This part carries the slide holder on three piezo lifts inside a microscope's specimen focus unit. Heights are from the lifts' top faces, plan positions from the optical axis.

- **Lifts:** pairs of M2 threads at (67.5 and 72.5, 0) and (−35, ±47.5 and ±52.5). They lower the platform by up to 0.25 mm.
- **Holder:** 93.6 × 67.6 mm, seated at −9.5 mm, with M3 screws at (±41, ±28). Light and fingertips must pass below it over 62 × 22 mm and 16 × 58 mm.
- **Frame:** its opening is 107 × 81 mm and its underside is at −14 mm. A curb around the opening, 111 × 85 mm outside, tops out at −0.5 mm and must stop the platform if someone leans on it. The inner walls are 194 × 128 mm apart.
- **Cover:** underside at +4 mm, with a drip lip 96 × 70 mm outside that reaches down to +1 mm.

The specimen load is up to 5 N. Spills of water and 70% ethanol must not reach the lifts. Quantity: 200 a year.

The holder has to sit 9.5 mm below the faces that carry it, so the platform is a tub hung from a flange. I mill it in one piece from aluminium 6061-T6 and anodise it. The well's 5 mm corner radii suit a cutter of up to 10 mm.

The flange is 2.5 mm thick, enough to sink the M2 heads flush. It reaches over all three lifts and past the curb on every side, so a leaning hand presses the platform on to the curb after 0.5 mm, 0.25 mm beyond the working stroke.

The tub is 105 × 79 mm outside, 1 mm clear of the frame's opening all round. Its bottom is at −13.5 mm, so even on the curb it does not come below the frame. The walls are 3 mm thick and rise to +3 mm, 2 mm above the end of the drip lip, so drips land inside the well and not on the lifts.

The floor is 4 mm thick to give the M3 screws thread. Its 74 × 58 mm opening clears the view and the fingers.

The part in CadQuery (millimetres):

```python
"""Platform. The lifts' top faces, the brief's zero height, are at z = 14.5 here; x and y are from the optical axis."""

import cadquery as cq

CLEAR = {2: 2.4, 2.5: 2.9, 3: 3.4, 4: 4.5, 5: 5.5, 6: 6.6}
GAP = 0.5
SCANNER = (224, 152, 20)
SCANNER_COVER_T = 2
WINDOW = (94, 68)
SCANNER_FLOOR = 2.5
PLATFORM_WELL, PLATFORM = ([v + 2 * more for v in WINDOW] for more in (2.5, 5.5))
AMPLIFIER = (10, 44, 12)
AMPLIFIERS = [cq.Location((x, y, 0), (0, 0, 1), turn) for x, y, turn in ((70, 0, 0), (-35, 50, 90), (-35, -50, -90))]
FLANGE_Z = SCANNER_FLOOR + AMPLIFIER[2]
PAD_SCREWS = [cq.Location((x, 0, 0)) for x in (-2.5, 2.5)]
HOLDER_Z = 5
HOLDER_SCREWS = [(sx * 41, sy * 28) for sx in (-1, 1) for sy in (-1, 1)]


def block(xs, ys, zs, r):
    """A box with rounded upright edges; a side is a range, or a width about 0."""
    (x0, x1), (y0, y1) = (v if isinstance(v, tuple) else (-v / 2, v / 2) for v in (xs, ys))
    return (
        cq.Workplane("XY", origin=((x0 + x1) / 2, (y0 + y1) / 2, zs[0]))
        .rect(x1 - x0, y1 - y0)
        .extrude(zs[1] - zs[0])
        .edges("|Z")
        .fillet(r)
    )


amplifier_screws = [(a * screw).toTuple()[0] for a in AMPLIFIERS for screw in PAD_SCREWS]

result = (
    block(*PLATFORM, (1, SCANNER[2] - SCANNER_COVER_T - GAP), 7)
    .union(block((-58, 77), 112, (FLANGE_Z, FLANGE_Z + SCANNER_FLOOR), 4))
    .cut(block(*PLATFORM_WELL, (HOLDER_Z, SCANNER[2]), 5))
    .cut(block(74, 58, (0, HOLDER_Z), 8))
    .copyWorkplane(cq.Workplane("XY", origin=(0, 0, FLANGE_Z + SCANNER_FLOOR)))
    .pushPoints(amplifier_screws)
    .cskHole(CLEAR[2], 2 * 1.14 * 2, 90)
    .copyWorkplane(cq.Workplane("XY", origin=(0, 0, HOLDER_Z)))
    .pushPoints(HOLDER_SCREWS)
    .hole(3)
)
```
